- Two or three fingers pull this lever to drive the piston of a hand sprayer.
- Datum: pivot centre; (x rearward, z up), in mm.
- Pivot: 3.7 mm holes in two flexible 1.3 mm walls, 13.3 mm apart inside. The trigger must go in without tools or loose pins.
- Piston: flat nose 6.6 mm across, centred at (4.2, -18.6) at rest. It moves 8 mm rearward, up a 25-degree slope.
- Piston force: 7.5 N at rest, 40 N at the end of a normal stroke, 110 N at worst.
- Finger pull: 20 N at most in normal use, 35 N at worst.
- Forward stop: a level edge above, from (-7.1, 0.8) to 1.9 mm behind it.
- Rear stop: the cylinder's rim, 10.9 to 12.4 mm across, centred at (15.1, -13.5) and square to the piston's line.
- Room: 45 mm ahead of the pivot.
- 1,000,000 a year.

The piston's line passes about 19 mm from the pivot, so a tip 60 mm away gives a ratio of 3.2: 40 N at the piston takes 13 N at the tip. Fingers pull higher up: two, centred about 40 mm from the pivot, need 19 N, only just within the 20 N.

The piece is a polypropylene channel with a 1.4 mm wall and a crowned front. The mould parts down the middle, which forms the pegs, and a slide from behind forms the hollow. The pegs are 3.45 mm across and 1.5 mm long, with ramps that spread the walls as the trigger is pushed in.

A rib with a 2 mm end radius rolls on the piston's nose. On the front wall alone it would bend that wall under 110 N, so a 0.8 mm web ties it to both cheeks and also holds them apart. Each cheek has a flat pad, 3 mm high, that lands squarely on the cylinder's rim at full stroke instead of on a sharp corner.

The model, in FreeCAD:

```python
"""Trigger. x runs rearward and z up, as in the brief, but the origin is the sprayer head's: the pivot's centre lies at PIVOT (x, z)."""

import FreeCAD as App
import Part
from FreeCAD import Vector
from math import asin, cos, degrees, radians, sin, sqrt, tan

DRAFT = 1
CORE_DRAFT = 0.6
TAPER = tan(radians(CORE_DRAFT))
PLAY = 0.25  # running fits
WALL = 1.3
BODY_W = 16
PIVOT, PIVOT_D = Vector(-33.5, 34.5), 3.7
PUMP_AT, PUMP_SLOPE = Vector(-13, 23.5), 25
MOUTH = -6
PISTON_NOSE = -18
STROKE = 8
BARREL_AT, BARREL_SLOPE = Vector(-38, 45), 15
PLATE_FOOT = -10
FINGER = [Vector(-65.4, -16.4), Vector(-48.4, 10), Vector(-41.2, 25.3)]
KNUCKLE, NOTCH = Vector(-45, 30), Vector(-30.3, 19.5)
CHEEK = [Vector(-34.5, 8.8), Vector(-48.4, -7.5), Vector(-63, -17.2)]
TRIGGER_W, TRIGGER_WALL, EAR_R, EAR_T, PEG_L = BODY_W - 2 * WALL - 2 * PLAY, 1.4, 4.6, 2.4, 1.5
NUB_R, NUB_T, NUB_W = 2, 0.5, 2.3
WEB_Z, WEB_END, WEB_T = 13, -33, 0.8  # a web ties the rib that pushes the piston to both cheeks, and keeps them apart
PAD_H, PAD_W = 3, TRIGGER_W - 0.8  # a pad on each cheek passes between the body's walls and lands flat on the cylinder's mouth


def spin(v, angle):
    """A flat vector, turned counterclockwise by an angle in degrees."""
    a = radians(angle)
    return Vector(v.x * cos(a) - v.y * sin(a), v.x * sin(a) + v.y * cos(a))


def on_pump(s, t):
    return PUMP_AT + spin(Vector(s, t), PUMP_SLOPE)


def on_barrel(a, b):
    return BARREL_AT + spin(Vector(-a, b), -BARREL_SLOPE)


STOP, STOP_WAY = on_barrel(0, PLATE_FOOT), spin(Vector(1, 0), 2)  # where the trigger rests under the barrel's plate
NUB = on_pump(PISTON_NOSE - NUB_R, NUB_T)
LEVER = spin(NUB - PIVOT, -PUMP_SLOPE)
SWING = degrees(asin((LEVER.x + STROKE) / LEVER.Length) - asin(LEVER.x / LEVER.Length))


def turned(*profile):
    """A solid of revolution about z through points (r, z)."""
    points = [Vector(r, 0, z) for r, z in profile]
    return Part.Face(Part.makePolygon(points + points[:1])).revolve(Vector(0, 0, 0), Vector(0, 0, 1), 360)


def slab(outline, width=BODY_W, taper=0):
    """A side outline (a flat wire, or its corners), thickened to both sides of the parting."""
    if isinstance(outline, list):
        points = [Vector(*p) for p in outline]
        outline = Part.makePolygon(points + points[:1])
    if taper:
        side = outline.makeOffset2D(-width / 2 * tan(radians(taper)), join=2)
        side.translate(Vector(0, 0, width / 2))
        half = Part.makeLoft([outline, side], True)
        part = half.fuse(half.mirror(Vector(0, 0, 0), Vector(0, 0, 1)))
    else:
        part = Part.Face(outline).extrude(Vector(0, 0, width))
        part.translate(Vector(0, 0, -width / 2))
    return part.rotated(Vector(0, 0, 0), Vector(1, 0, 0), 90)


def wedge(start, end, width):
    """An upright blade along x, width thick at start and thinning by a core's draft toward end."""
    thin = width / 2 - abs(end - start) * TAPER
    corners = [(start, -width / 2), (end, -thin), (end, thin), (start, width / 2), (start, -width / 2)]
    return Part.Face(Part.makePolygon([Vector(x, y, -100) for x, y in corners])).extrude(Vector(0, 0, 200))


def toward(centre, point, r):
    """The point at distance r from centre, on the way to another point."""
    way = point - centre
    return centre + way * (r / way.Length)


def crossing(c1, r1, c2, r2, near):
    """Where two circles cross, on the side nearer to a point."""
    d = c2 - c1
    a = (d.Length**2 + r1**2 - r2**2) / (2 * d.Length)
    foot = toward(c1, c2, a)
    across = spin(d, 90) * (sqrt(r1**2 - a**2) / d.Length)
    return min(foot + across, foot - across, key=lambda p: (p - near).Length)


def trigger_skin(inset):
    """All that lies behind the trigger's front face, inset from it, with rounded corners."""
    top = STOP + STOP_WAY * 30
    finger = Part.Arc(*FINGER).toShape()
    below = FINGER[0] - finger.tangentAt(finger.FirstParameter) * 10
    groove, groove_r = finger.Curve.Center, finger.Curve.Radius
    knuckle = Part.Arc(FINGER[-1], KNUCKLE, STOP).toShape()
    bulge, bulge_r = knuckle.Curve.Center, knuckle.Curve.Radius

    # the hollow corner between finger and knuckle
    r = 1
    hollow = crossing(groove, groove_r - r, bulge, bulge_r + r, FINGER[-1])
    hollow_start, hollow_end = toward(groove, hollow, groove_r), toward(bulge, hollow, bulge_r)
    hollow_mid = toward(hollow, FINGER[-1], r)

    # the corner that rests under the plate
    r = 4
    up = spin(STOP_WAY, 90)
    rise = (STOP - bulge).dot(up) - r
    crest = bulge + up * rise - STOP_WAY * sqrt((bulge_r - r) ** 2 - rise**2)
    crest_start, crest_end = toward(bulge, crest, bulge_r), crest + up * r
    crest_mid = toward(crest, STOP, r)

    outline = Part.Wire(
        [
            Part.Arc(FINGER[0], FINGER[1], hollow_start).toShape(),
            Part.Arc(hollow_start, hollow_mid, hollow_end).toShape(),
            Part.Arc(hollow_end, KNUCKLE, crest_start).toShape(),
            Part.Arc(crest_start, crest_mid, crest_end).toShape(),
            *Part.makePolygon([crest_end, top, Vector(top.x, below.y), below, FINGER[0]]).Edges,
        ]
    )
    if inset:
        outline = outline.makeOffset2D(-inset, join=2)
    width = TRIGGER_W - 2 * inset + (0.6 if inset else 0)
    skin = slab(outline, width, 3 * DRAFT)
    rims = [
        e
        for e in skin.Edges
        if abs(e.CenterOfMass.y) > width / 2 - 0.01
        and e.CenterOfMass.x < top.x - 5
        and e.CenterOfMass.z > below.y + 3
    ]
    return skin.makeFillet(2 - inset, rims)


def trigger_blank():
    heel, pad = (
        PIVOT + spin(on_pump(MOUTH, t) - PIVOT, -SWING) for t in (-PAD_H / 2, PAD_H / 2)
    )  # meet the cylinder at full stroke
    ear, end, r = TRIGGER_W / 2, TRIGGER_W / 2 + PEG_L, (PIVOT_D - PLAY) / 2
    half = [(0, end), (r, end), (r, ear), (EAR_R - 0.2, ear)]
    pivot = turned(*half, (EAR_R, 0), *[(x, -y) for x, y in half[::-1]])
    pivot = pivot.rotated(Vector(0, 0, 0), Vector(1, 0, 0), 90)
    # ears, and pegs whose upper sides are ramps that spread the body's walls
    for y in (-end - 0.1, end + 0.1):
        corners = [(PEG_L, 0), (0, PEG_L), (-PEG_L, 0), (0, -PEG_L), (PEG_L, 0)]
        ramp = Part.makePolygon([Vector(-r, y + dy, r + 0.1 + dz) for dy, dz in corners])
        pivot = pivot.cut(Part.Face(ramp).extrude(Vector(2 * r, 0, 0)))
    pivot.translate(Vector(PIVOT.x, 0, PIVOT.y))

    cheek = Part.Arc(*CHEEK).toShape()
    centre = CHEEK[-1] + spin(cheek.tangentAt(cheek.LastParameter), -90) * 1.5
    spoke = CHEEK[-1] - centre
    tip_end = centre + spin(spoke, -150)
    rear = Part.Wire(
        [
            cheek,
            Part.Arc(CHEEK[-1], centre + spin(spoke, -75), tip_end).toShape(),
            *Part.makePolygon(
                [
                    tip_end,
                    Vector(-70, 0),
                    Vector(-70, 45),
                    Vector(PIVOT.x + EAR_R, 45),
                    NOTCH,
                    heel,
                    CHEEK[0],
                ]
            ).Edges,
        ]
    )
    return (
        trigger_skin(0)
        .common(slab(rear, 2 * TRIGGER_W, CORE_DRAFT))
        .fuse(slab([(NOTCH.x, pad.y), (NOTCH.x, heel.y), heel, pad], PAD_W, CORE_DRAFT))
        .fuse(pivot)
    )


def trigger_room():
    """The trigger's channel and the gap between its ears, less the rib that pushes the piston, and its web."""
    gap, root = PIVOT.x - EAR_R - 0.3, WEB_T / 2 + 20 * TAPER
    web = [(WEB_END - 20, WEB_Z - root), (WEB_END, WEB_Z - WEB_T / 2), (WEB_END, WEB_Z + WEB_T / 2), (WEB_END - 20, WEB_Z + root)]
    low, nose, high = (NUB + spin(Vector(NUB_R, 0), a) for a in (-80, -7.5, 65))
    high_end, low_end = high + spin(Vector(25, 0), 155), low - spin(Vector(25, 0), 10)
    rib = Part.Wire(
        [
            Part.Arc(low, nose, high).toShape(),
            *Part.makePolygon([high, high_end, low_end, low]).Edges,
        ]
    )
    ears = slab([(-50, 26), (-5, 27), (-5, 46), (-50, 46)]).cut(wedge(-5, -75, TRIGGER_W - 2 * EAR_T + 0.6))
    return (
        trigger_skin(TRIGGER_WALL)
        .fuse(slab([(gap, 30), (-5, 28), (-5, 45), (gap, 44)], TRIGGER_W))
        .common(wedge(-5, -75, TRIGGER_W - 2 * TRIGGER_WALL + 0.8))
        .cut(ears)
        .cut(slab(rib).common(wedge(-65, -25, NUB_W + 0.6)))
        .cut(slab(web))
    )


result = trigger_blank().cut(trigger_room()).removeSplitter()
Part.show(result)
```
